Close the underside of a drone's plug-in battery and give the user something to pull, at about 5 N.

z = 0 is your underside, and the floor is 6.5 below it. The V-0 ABS case above has a 10.8 x 54 outline with 0.9 walls, both +x corners cut by 2.8, and a ceiling 25.3 above its rim. It is joined to you permanently. The cells are 27 high and together 7.7 wide, from y = -19 to 24. They need 0.5 of room above. A 1.0 thick board stands at y = -21 to -20, level with the case's rim.

A latch tongue 7.4 wide comes in from +x to x = 5.1, between z = 1.8 and 3.3. The craft's belly has a recess at each end, 5.5 wide, ending at y = ±30.7 and z = 7.9. Below z = 2.5 it runs on to ±32.6. Use these to centre the battery.

UL 94 V-0 applies. 100,000 a year.

I make it a shallow tray in the case's own V-0 ABS, injection moulded, so the two can be welded with ultrasound. A ridge 0.4 mm wide and 0.3 high runs round the rim, except at the latch, and melts to form the joint. Two lugs inside the ends locate the case before the weld.

The cells need 27 + 0.5 mm and the case gives 25.3, so the tray must be 2.2 deep. With a 1.0 mm floor the rim comes at z = 3.2. The hollow is 8.1 wide, and a cross rib left at rim height carries the board. On the +x side a notch 0.45 deep lets the latch tongue in, and 0.9 mm of wall remains behind it.

Each end has a tab 5 mm wide that fits the belly's recess. It is folded like a U from 1.15 mm walls, because a solid block 3.5 mm thick would sink and warp.

The pull loop hangs 5 mm down, so 1.5 mm stays clear of the floor. Its 10.4 x 3.2 mm eye takes a fingertip's edge or a cord. The eye needs the mould's one slide.

The model, in FreeCAD:

```python
"""Battery cap. A tray for the cells' lower edges. The weld draws it in by the height of its ridge, which leaves 0.5 over the cells."""

import math
import FreeCAD as App
import Part
from FreeCAD import Vector

CORE_DRAFT = 0.6  # bosses, ribs and pockets
PLAY = 0.3
BOARD_T = 1.0
PACK_W, PACK_L, PACK_Z, CAP_H, PACK_H, PACK_WALL = 10.8, 54, 6.5, 3.5, 29.7, 0.9
KEY_CORNER, PLAIN_CORNER, PACK_PLAY = 2.8, 0.3, 0.2
CAP_FLOOR, CAP_NOTCH, RIDGE_W, RIDGE_H = 1.0, 0.45, 0.4, 0.3  # the ridge is the weld's energy director
LOOP_L, LOOP_H, LOOP_T, LOOP_W = 14, 5, 1.8, 2.4
TAB_W, TAB_H, TAB_T, TAB_GAP, TAB_END = 5, 7.5, 1.15, 1.2, 32.4
CELL = (3.8, 43, 27)
INSULATOR = (5.8, 24, 1)
CONTACT_Y = -22.5
PACK_SOCKET = (6.2, 3, 4.3)
LATCH_W = 7.4
LATCH_Z = 8.3
CASE_Z = PACK_Z + CAP_H
CAP_RIM = CAP_H - RIDGE_H
PACK_BOARD_Y = CONTACT_Y + PACK_SOCKET[1] / 2  # its front face
CELL_FRONT = PACK_BOARD_Y + BOARD_T + INSULATOR[2]
CELL_BACK = CELL_FRONT + CELL[1]


def slant(length, degrees):
    return length * math.tan(math.radians(degrees))


def polygon(points):
    return Part.makePolygon(points + points[:1])


def pack_section(grow, z, shift=0.0):
    """The cartridge's outline at z, grown all round. Two corners are cut and two square, so that it is refused at the mouth if it is turned round."""
    x, y = (size / 2 + grow - slant(z - PACK_Z, CORE_DRAFT) for size in (PACK_W, PACK_L))
    key, plain = (max(corner + 0.59 * grow, PLAIN_CORNER) for corner in (KEY_CORNER, PLAIN_CORNER))
    points = [(x, y - key), (x - key, y), (plain - x, y), (-x, y - plain), (-x, plain - y), (plain - x, -y), (x - key, -y), (x, key - y)]
    return polygon([Vector(px, py, z + shift) for px, py in points])


def pack_prism(grow, z0, z1, shift=0.0):
    return Part.makeLoft([pack_section(grow, z, shift) for z in (z0, z1)], True, True)


def end_tab():
    """The section of a U-shaped tab at the +y end, as (y, z); the two centre the cartridge in its recesses, and the release holds it."""
    root = PACK_L / 2 + PACK_PLAY
    inner, outer, end = root + TAB_T, root + TAB_T + TAB_GAP, root + 2 * TAB_T + TAB_GAP
    return [(root - 1, 0), (inner, 0), (inner + 0.1, TAB_H - TAB_T), (outer - 0.1, TAB_H - TAB_T), (outer, 0.7), (outer + 0.6, 0), (TAB_END, 0), (TAB_END, TAB_T),
            (end + 0.3, TAB_T), (end, 1.5), (end - 0.1, TAB_H - 0.6), (end - 0.7, TAB_H), (root + 0.7, TAB_H), (root + 0.1, TAB_H - 0.6), (root, CAP_RIM - 0.4), (root - 1, CAP_RIM - 0.4)]


def weld_ridge():
    """Runs round the cap's rim under the middle of the case's wall, and melts away in the weld."""
    def flank(way):
        rows = ((RIDGE_W / 2, CASE_Z - RIDGE_H), (0.04, CASE_Z))
        return Part.makeLoft([pack_section(way * half - PACK_WALL / 2, z, -PACK_Z) for half, z in rows], True, True)

    gap = LATCH_W + 0.6
    return flank(1).cut(flank(-1)).cut(Part.makeBox(2 * PACK_W, gap, 2 * CAP_H, Vector(0, -gap / 2, 0)))


def hollow(y0, y1):
    """A drafted pocket from the rim down to the floor, between y0 and y1."""
    def outline(inset, z):
        x = width / 2 - inset
        return polygon([Vector(-x, y0 + inset, z), Vector(x, y0 + inset, z), Vector(x, y1 - inset, z), Vector(-x, y1 - inset, z)])

    return Part.makeLoft([outline(slant(CAP_RIM - CAP_FLOOR, CORE_DRAFT), CAP_FLOOR), outline(0, CAP_RIM)], True, True)


def loop_block(length, height, radius):
    """A block hanging from z = 0.5, with its two lower corners rounded."""
    bottom = 0.5 - height
    block = Part.makeBox(LOOP_W, length, height, Vector(-LOOP_W / 2, -length / 2, bottom))
    corners = [e for e in block.Edges if e.CenterOfMass.z < bottom + 0.01 and abs(e.CenterOfMass.y) > length / 2 - 0.01]
    return block.makeFillet(radius, corners)


width, end = PACK_W - 2 * (PACK_WALL + CAP_NOTCH), CELL_BACK + PLAY

# one in each end of the case locates it
lugs = pack_prism(-PACK_WALL - 0.1, CASE_Z - RIDGE_H, CASE_Z + 1.3, -PACK_Z)
lugs = lugs.cut(Part.makeBox(PACK_W, 2 * end, PACK_H, Vector(-PACK_W / 2, -end, 0)))

cap = pack_prism(0, PACK_Z, CASE_Z - RIDGE_H, -PACK_Z)
cap = cap.multiFuse(lugs.Solids + weld_ridge().Solids).removeSplitter()

tab = Part.Face(polygon([Vector(-TAB_W / 2, y, z) for y, z in end_tab()])).extrude(Vector(TAB_W, 0, 0))
cap = cap.multiFuse([tab, tab.mirror(Vector(0, 0, 0), Vector(0, 1, 0))]).removeSplitter()

# two hollows; the board stands on the rib between them
rib_y = PACK_BOARD_Y + BOARD_T / 2
rib_t = BOARD_T + PLAY
cap = cap.cut(hollow(-end, rib_y - rib_t / 2)).cut(hollow(rib_y + rib_t / 2, end))

# the latch's tongue enters here, under the case's rim
notch_w = LATCH_W + 0.6
cap = cap.cut(Part.makeBox(2 * CAP_NOTCH, notch_w, CAP_H, Vector(PACK_W / 2 - CAP_NOTCH, -notch_w / 2, LATCH_Z - PACK_Z - 0.3)))

# pull loop
loop = loop_block(LOOP_L, LOOP_H + 0.5, 2.2).cut(loop_block(LOOP_L - 2 * LOOP_T, LOOP_H + 0.5 - LOOP_T, 0.8))
cap = cap.fuse(loop).removeSplitter()

result = cap
Part.show(result)
```
